- Sits at each end of a cast-cage rotor. It closes the sheet pile during casting, holds the aluminium end ring against spreading, and gives a place for balance weights.
- Shaft seat 60.09 mm; the cup may take 19 mm of its length.
- 28 bars lie in the sheets between radii 45 and 64 and must join the ring.
- The ring carries 681 A and needs at least 260 mm² of section.
- The rotor slides through a 130 mm stator bore at assembly.
- 10,000 rpm, hot; unbalance up to 280 g mm at each end.
- 800 a year.

The cup is both mould and hoop, so it must be steel: it survives the pour and stays stiff when the aluminium is hot. C45 is turned from tube.

A groove from radius 43.5 to 62, 16 mm deep, forms a ring of 296 mm². Outside it stands a 2.5 mm rim. Its radius of 64.5 mm passes the 65 mm bore. A free ring would see only about 8 MPa at top speed, so the rim guards mainly against creep.

The 3 mm floor has 28 slots, 16.5 x 5 mm, through which the bars run into the ring. The metal between them shuts the pile.

The hub grips the shaft with 0.09 mm of interference. Sixteen M6 holes on radius 37 take balance screws and leave at least 3.5 mm of wall on either side.

The model, in CadQuery:

```python
"""End ring cup. Its rim keeps the end ring from spreading; its hub grips the shaft, shuts the stack and takes the balance screws."""

from math import radians, tan
import cadquery as cq

CORE_SEAT = 60
BARS = 28
BAR_W, BAR_H, BAR_R = 5, 16.5, 53.25  # a bar's section where it passes the cups
CUP_FLOOR = 3
CUP_R = 64.5
RING_IN, RING_OUT, RING_L = 43.5, 62, 16
CUP_L = CUP_FLOOR + RING_L
TRIM = 6
TRIM_R = 37
TRIM_HOLES = 16
PITCH = {3: 0.5, 4: 0.7, 5: 0.8, 6: 1, 8: 1.25, 10: 1.5, 12: 1.75, 16: 1.5}
TAP_DRILL = {3: 2.5, 4: 3.3, 5: 4.2, 6: 5, 8: 6.8, 10: 8.5, 16: 14.5}
THREAD_DEEP = {"disc": 14, "cleat": 8, "resolver cover": 10, "lid": 10, "entry": 9, "rear cover": 15, "board": 9.5, "trim": 12, "earth": 10, "clamp": 8}


def drill_depth(d, thread):
    return thread + 2.5 * PITCH[d]


def tapped(d, thread):
    """A blind tapped hole below z = 0, with its tap drill's point."""
    core, deep = TAP_DRILL[d] / 2, drill_depth(d, thread)
    return (
        cq.Workplane("XZ")
        .polyline([(0, 0), (d / 2, 0), (d / 2, -thread), (core, -thread), (core, -deep), (0, -deep - core * tan(radians(20)))])
        .close()
        .revolve(360, (0, 0, 0), (0, 1, 0))
    )


def bored(d, z0, z1, lead=0.5):
    """A bore's outline from z1 down to z0, with a lead-in at both mouths."""
    return [(d / 2 + lead, z1), (d / 2, z1 - lead), (d / 2, z0 + lead), (d / 2 + lead, z0)]


CUP_BORE = bored(CORE_SEAT, 0, CUP_L)
CUP_GROOVE = [(RING_OUT, CUP_L), (RING_OUT, CUP_FLOOR), (RING_IN, CUP_FLOOR), (RING_IN, CUP_L)]

cup = (
    cq.Workplane("XZ")
    .polyline(CUP_BORE + [(CUP_R, 0), (CUP_R, CUP_L)] + CUP_GROOVE)
    .close()
    .revolve(360, (0, 0, 0), (0, 1, 0))
)

bars = (
    cq.Workplane("XY")
    .polarArray(BAR_R, 0, 360, BARS)
    .slot2D(BAR_H, BAR_W)
    .extrude(CUP_FLOOR)
)

trim_hole = tapped(TRIM, THREAD_DEEP["trim"]).val()
trim_holes = (
    cq.Workplane("XY", origin=(0, 0, CUP_L))
    .polarArray(TRIM_R, 0, 360, TRIM_HOLES)
    .eachpoint(lambda loc: trim_hole.moved(loc), useLocalCoordinates=True)
)

result = cup.cut(bars).cut(trim_holes)
```
